This part holds down a pair of starter batteries and stops them sliding lengthwise. They stand end to end in a tray, 1,036 mm long and 216 mm high together, and weigh 116 kg. From the pair's middle, M10 bolts pass through the tray into the floor at 568 mm either way; the tray runs out to 598 mm. The battery posts lie 85 mm off the centre line and must stay free. A fuse holder 30 mm wide sits on top, fixed by M6 screws at 315 and 405 mm from the middle toward one end. Transport brings 2 g lengthwise, which makes 2.3 kN. 120 a year.

One strip over the top and down both ends holds the pair in two directions with two bolts. It is S235, 80 x 5 mm, laser-cut and folded four times. At 80 mm wide it passes between the posts and seats the 30 mm fuse holder, whose M6 x 12 screws pass through its 8 mm foot and get 4 mm of thread, 1 mm short of the battery.

The legs stand 1,037 mm apart inside, 0.5 mm clear of the batteries at each end. Feet 65 mm long take the bolts in 11 mm holes. The inside height equals the battery's 216 mm, so a battery that is slightly tall leaves the feet a little off the tray, and the bolts spring them down.

The 2 g shock sets the width. If 2.3 kN spread evenly up a 216 mm leg, it would bend a strip 40 mm wide at about 370 MPa, more than half over the 235 MPa yield of S235. A stiff battery case should bear mainly near the leg's bends, but this has to be tested, and the strip can't rely on it. So the strip is 80 mm wide: that halves the stress to about 185 MPa, and at 40 mm either side of the centre line it still passes between the posts.

The part in build123d (millimetres):

```python
"""Battery strap."""

from build123d import *

def both(half):
    return (-half, half)


def grid(us, vs):
    return [(u, v) for u in us for v in vs]


CUT = Mode.SUBTRACT
CLEAR = {5: 5.5, 6: 6.6, 8: 9, 10: 11, 12: 13.5, 16: 17.5, 20: 22, 24: 26}
FLOOR_BOLT = (10, 20)
BATTERY = (518, 274, 216)
STRAP_THICK = 5
STRAP_WIDE = 80  # at half this width a 2 g shock could bend the legs beyond yield
BATTERY_BOLTS = grid(both(BATTERY[0] + 50), [0])
FUSE_X = -360
FUSE_SCREWS = grid(both(45), [0])


def level(z):
    """The plane at height z; a sketch on it has x and y."""
    return Plane.XY.offset(z)


def facing(y):
    """The plane at y; a sketch on it has x and z, and it looks toward -y."""
    return Plane.XZ.offset(-y)


def bosses(plane, points, diameter, length, mode=Mode.ADD):
    with BuildSketch(plane) as sketch:
        with Locations(*points):
            Circle(diameter / 2)
    extrude(sketch.sketch, length, dir=plane.z_dir, mode=mode)


def holes(plane, points, diameter, depth):
    bosses(plane, points, diameter, depth, CUT)


def folded(plane, line, thick, length, radius=None):
    """Bent sheet: line is one face, the metal lies on its left, and the inside radius is one thickness unless given."""
    inner = radius or thick
    turns = [(b[0] - a[0]) * (c[1] - b[1]) - (b[1] - a[1]) * (c[0] - b[0]) for a, b, c in zip(line, line[1:], line[2:])]
    with BuildSketch(plane) as sketch:
        with BuildLine():
            FilletPolyline(*line, radius=[inner + thick if turn > 0 else inner for turn in turns])
            other = beside(line, thick)
            FilletPolyline(*other, radius=[inner if turn > 0 else inner + thick for turn in turns])
            Line(line[0], other[0])
            Line(line[-1], other[-1])
        make_face()
    extrude(sketch.sketch, length, dir=plane.z_dir)


def beside(line, distance):
    """The polyline that runs at a distance on the left of line."""
    normals = [Vector(a[1] - b[1], b[0] - a[0]).normalized() for a, b in zip(line, line[1:])]
    shifts = [(m + n) * (distance / (1 + m.dot(n))) for m, n in zip(normals[:1] + normals, normals + normals[-1:])]
    return [(u + shift.X, v + shift.Y) for (u, v), shift in zip(line, shifts)]


def placed_holes(points, spots, hand=1):
    """The holes of a fitting that stands at each of the spots; hand = -1 if it is flipped."""
    return [(x + hand * u, z + hand * v) for x, z in spots for u, v in points]


half, high = BATTERY[0] + 0.5, BATTERY[2]
with BuildPart() as part:
    folded(facing(STRAP_WIDE / 2), [(-half - 65, 0), (-half, 0), (-half, high), (half, high), (half, 0), (half + 65, 0)], STRAP_THICK, STRAP_WIDE)
    holes(level(0), BATTERY_BOLTS, CLEAR[FLOOR_BOLT[0]], STRAP_THICK)
    holes(level(high), placed_holes(FUSE_SCREWS, [(FUSE_X, 0)]), 6, STRAP_THICK)

result = part.part
```
